We need the strut that holds a spray atomiser below a drone's motor, out of the way of the arm, with the atomiser's lead running down inside.

- Top: butts on a flange and goes over its spigot, 22.7 mm across and 16 mm long. This joint is permanent.
- Bottom: butts on the atomiser over a spigot of the same size, which has two opposite M3 threads 8 mm above the butt face. The atomiser must come off for cleaning.
- Distance between the two butt faces: 91.5 mm.
- Load: the atomiser weighs 0.25 kg, centred 28 mm below its butt face. Allow 5 g sideways for a rough landing.
- Surroundings: constantly wet with farm chemicals, in the rotor's wash.
- Four to a drone, 400 a year.

A plain tube fits over both spigots and carries the lead, so I saw it from 25 x 1 mm 6061 stock. Its 23 mm bore leaves 0.15 mm all round for adhesive at the top and for easy removal at the bottom.

Rough landing: 0.25 kg at 5 g is 12 N, acting 120 mm below the top end. That is 1.5 N m, which bends the tube with 3.4 MPa. One millimetre of wall is therefore governed by handling, and a thicker tube would only add mass at the end of the arm.

The length is the 91.5 mm between the butt faces, with both ends square so that the atomiser hangs straight. Two 3.2 mm holes, drilled opposite each other in a jig 8 mm from the lower end, let M3 screws into the atomiser's spigot. It is anodised against the chemicals.

CAD program (FreeCAD, mm):

```python
"""Nozzle stem."""

import FreeCAD as App
import Part
from FreeCAD import Vector

UP = Vector(0, 0, 1)
SIDES = (1, -1)
STEM_SPIGOT = 16
STEM_D, STEM_WALL, STEM_L = 25, 1, 91.5
# at, along, d, depth
STEM_BORES = [(Vector(0, side * STEM_D / 2, STEM_SPIGOT / 2), Vector(0, -side, 0), 3.2, 3.5) for side in SIDES]
CLEARANCE = 1  # each drill starts this far outside the stem


def rod(at, along, d, length):
    return Part.makeCylinder(d / 2, length, at, along)


def drill(shape, bores):
    for at, along, d, depth in bores:
        shape = shape.cut(rod(at - along * CLEARANCE, along, d, depth + CLEARANCE))
    return shape


stem = rod(Vector(0, 0, 0), UP, STEM_D, STEM_L)
stem = stem.cut(rod(Vector(0, 0, 0), UP, STEM_D - 2 * STEM_WALL, STEM_L))

result = drill(stem, STEM_BORES)
Part.show(result)
```
